- Job: close the control box on the side of a patient lift, so that staff can press its keys but not touch its wiring.
- Datum: the box's front lower corner on the column; x backward, y out from the column, z up, in mm.
- The tray already closes back, top and bottom, from x 3 to 147 and z 0 to 195. Its front lips lie at y 134, with M3 nuts at x 20 and 130, z 12 and 183.
- Keypad: 44 × 70, centred on x 48, z 125, standing out to y 141.5.
- Handset plug: enters from behind at y 85.5, z 120; allow 18 mm for fingers and plug.
- The outside may not pass x 0 or 150, nor reach below z 0; a patient's heel swings under the box.
- Wiped daily. It comes off for service. 60 a year.

The tray leaves three faces open: the front and both ends. One U-shaped sheet closes them with two folds and no welds. I laser-cut it from 1.5 mm 5052-H32, fold it and powder coat it against disinfectant.

The face is 150 × 195 and lies flat on the tray's lips. The ends are 135 mm deep and stop 0.5 mm short of the column, so the lid seats on the lips and not on the column's paint. Each end passes outside the tray with 1.5 mm to spare, which absorbs the folds' error.

Four 3.4 mm holes meet the M3 nuts, and the lid pulls straight off. The keypad's window is 46 × 72 with 4 mm corners: 1 mm clear all round, too little for a finger. The rear end has an 18 mm hole for the handset's plug, which is pulled before the lid comes off.

The model, in build123d:

```python
"""Box lid. Its origin, x and z are the brief's, but y runs toward the column, so the lid's face is at y -135.5.
The places among the constants are in the whole lift's frame, where this origin lies at 462, -74.5, 380."""

import math
from build123d import *

CLEAR = {3: 3.4, 4: 4.5, 5: 5.5, 6: 6.6, 8: 9, 10: 10.5}
COLUMN_HALF = 73
SHEET_T = 1.5
BOX_FRONT, BOX_BACK, BOX_OUT, BOX_LOW, BOX_HIGH = 462, 612, 210, 380, 575  # the heel of the longest leg swings under it
BOX_LID_SCREWS = [(x, z) for x in (482, 592) for z in (BOX_LOW + 12, BOX_HIGH - 12)]
KEYPAD = (510, 505)
HANDSET_SOCKET = (-160, 500)  # in the back of the box
UP = (0, 0, 1)
MINUS_X = (-1, 0, 0)
PLUS_Y = (0, 1, 0)
STANDING = (Align.CENTER, Align.CENTER, Align.MIN)


def drill(d, depth, way, points, sink=0):
    """Holes from the points along a direction, with a 90 degree countersink of that diameter."""
    with Locations(*[Plane(origin=p, z_dir=way) for p in points]):
        Cylinder(d / 2, depth, align=STANDING, mode=Mode.SUBTRACT)
        if sink:
            Cone(sink / 2, d / 2, (sink - d) / 2, align=STANDING, mode=Mode.SUBTRACT)


def course(points):
    """The middle line of a bent strip through (u, v, radius), as its start, heading and moves: lengths and (angle, radius)."""
    headings = [math.degrees(math.atan2(b[1] - a[1], b[0] - a[0])) for a, b in zip(points, points[1:])]
    turns = [(b - a + 180) % 360 - 180 for a, b in zip(headings, headings[1:])]
    setback = [0, *(p[2] * math.tan(math.radians(abs(t) / 2)) for p, t in zip(points[1:], turns)), 0]
    moves = []
    for k, (a, b) in enumerate(zip(points, points[1:])):
        moves.append(math.dist(a[:2], b[:2]) - setback[k] - setback[k + 1])
        if k < len(turns):
            moves.append((turns[k], b[2]))
    return points[0][:2], headings[0], moves


def strip(run, thickness, plane=Plane.XY):
    """The edge view of a strip that follows a course."""
    start, heading, moves = run
    with BuildSketch(plane) as sketch:
        with BuildLine():
            at, way = Vector(start), Vector(1, 0).rotate(Axis.Z, heading)
            half = way.rotate(Axis.Z, 90) * thickness / 2
            Line(at - half, at + half)
            for move in moves:
                if isinstance(move, tuple):
                    angle, radius = move
                    centre = at + way.rotate(Axis.Z, math.copysign(90, angle)) * radius
                    for face in (at - half, at + half):
                        ThreePointArc(*[centre + (face - centre).rotate(Axis.Z, a) for a in (0, angle / 2, angle)])
                    at, way, half = centre + (at - centre).rotate(Axis.Z, angle), way.rotate(Axis.Z, angle), half.rotate(Axis.Z, angle)
                else:
                    for face in (at - half, at + half):
                        Line(face, face + way * move)
                    at += way * move
            Line(at - half, at + half)
        make_face()
    return sketch.sketch


BOX_DEEP, BOX_H, BOX_L = BOX_OUT - COLUMN_HALF - SHEET_T, BOX_HIGH - BOX_LOW, BOX_BACK - BOX_FRONT
BOX_LID = course([(SHEET_T / 2, -0.5), (SHEET_T / 2, SHEET_T / 2 - BOX_DEEP, 1.5 * SHEET_T), (BOX_L - SHEET_T / 2, SHEET_T / 2 - BOX_DEEP, 1.5 * SHEET_T), (BOX_L - SHEET_T / 2, -0.5)])

with BuildPart() as lid:
    extrude(strip(BOX_LID, SHEET_T), amount=BOX_H, dir=UP)
    drill(CLEAR[3], SHEET_T, PLUS_Y, [(x - BOX_FRONT, -BOX_DEEP, z - BOX_LOW) for x, z in BOX_LID_SCREWS])
    with BuildSketch(Plane.XZ.offset(BOX_DEEP)):
        with Locations((KEYPAD[0] - BOX_FRONT, KEYPAD[1] - BOX_LOW)):
            RectangleRounded(46, 72, 4)
    extrude(amount=-SHEET_T, mode=Mode.SUBTRACT)
    drill(18, SHEET_T, MINUS_X, [(BOX_L, HANDSET_SOCKET[0] + COLUMN_HALF + SHEET_T, HANDSET_SOCKET[1] - BOX_LOW)])

result = lid.part
```
